Please design the long frame member that runs along each side of a tracked mower and carries the lift for its cutting deck. Measure from the point where its centre line meets the nose member, which turns 45 degrees inward there.

- Posts to the track beam are welded on at 24 and 762 mm, and the electrics box closes the rear end at 790 mm.
- Crank pivots pass through crosswise at 172 and 597 mm, in 22.2 mm sleeves.
- Two M8 bolts for a deck guide pass through at 340 and 404 mm, in 14.3 mm sleeves.
- All four sleeves lie at mid-height.

An actuator stand on the outer face at 718 mm takes 2.5 kN along the rail, 163 mm above its centre line. If the deck is caught at its lowest point, each pivot then takes up to 3.1 kN vertically. The rail lives outdoors and is coated after welding. We need 800 a year.

The actuator's push bends the rail upright, so I take a rectangular tube on edge: 50.8 × 38.1 mm with a 2.5 mm wall, in S235, which welds well. Its section modulus is about 5,200 mm³ at a pivot hole. The push gives 2.5 kN × 163 mm = 408 N m, and the pivots add at most 500 N m between the posts. If both met at one place, the stress would be 175 MPa, against a yield of 235.

The tube is sawn, with a 22.5 degree mitre in front, half of the nose's turn. The sleeve holes, 22.5 and 14.5 mm, are drilled through both side walls in one jig, so that each pair lines up. They lie at mid-height, where bending stress is least.

Welding closes both ends. Two 9 mm holes through top and bottom, near the front, let air out and washing liquid drain before coating.

The model, in FreeCAD:

```python
"""Side rail."""

import math
import FreeCAD as App
import Part
from FreeCAD import Vector

SIDES = (-1, 1)
CLEAR = {3: 3.4, 4: 4.5, 5: 5.5, 6: 6.6, 8: 9, 10: 11, 12: 13.5}
TUBE_R = 6.5
RAIL_W = 38.1
RAIL_H = 50.8
RAIL_WALL = 2.5
NOSE_X, NOSE_CUT, BOX_X0 = -535, 125, 388
MITRE = 22.5
RAIL_X0 = NOSE_X + NOSE_CUT + RAIL_W / 2 * math.tan(math.radians(MITRE))
VENT_XS = (-340, -305)
PIVOT_SLEEVE, BOLT_SLEEVE = (22.225, 4.76, 22.5), (14.287, 2.6, 14.5)  # tube, wall, and the hole that it is welded into
PIVOT_XS = (-230, 195)
POST_X = -30
GUIDE_BOLT = 32


def rounded_bar(x0, x1, w, h, r):
    bar = Part.makeBox(x1 - x0, w, h, Vector(x0, -w / 2, -h / 2))
    return bar.makeFillet(r, [e for e in bar.Edges if e.BoundBox.XLength > (x1 - x0) / 2])


def box_section(x0, x1, w, h, wall, r=TUBE_R):
    outer = rounded_bar(x0, x1, w, h, r)
    inner = rounded_bar(x0, x1, w - 2 * wall, h - 2 * wall, r - wall)
    return outer.cut(inner)


length = BOX_X0 - RAIL_X0
rail = box_section(-RAIL_W, length, RAIL_W, RAIL_H, RAIL_WALL)

mitre_x = RAIL_W * math.tan(math.radians(MITRE))
waste = Part.Face(Part.makePolygon([
    Vector(-mitre_x, -RAIL_W, -RAIL_H),
    Vector(mitre_x, RAIL_W, -RAIL_H),
    Vector(-2 * RAIL_W, RAIL_W, -RAIL_H),
    Vector(-2 * RAIL_W, -RAIL_W, -RAIL_H),
    Vector(-mitre_x, -RAIL_W, -RAIL_H),
])).extrude(Vector(0, 0, 2 * RAIL_H))
rail = rail.cut(waste)

holes = [(x - RAIL_X0, PIVOT_SLEEVE[2] / 2) for x in PIVOT_XS]
holes += [(POST_X + i * GUIDE_BOLT - RAIL_X0, BOLT_SLEEVE[2] / 2) for i in SIDES]
for x, r in holes:
    rail = rail.cut(Part.makeCylinder(r, 2 * RAIL_W, Vector(x, -RAIL_W, 0), Vector(0, 1, 0)))
for x in VENT_XS:
    rail = rail.cut(Part.makeCylinder(CLEAR[8] / 2, 2 * RAIL_H, Vector(x - RAIL_X0, 0, -RAIL_H)))

result = rail
Part.show(result)
```
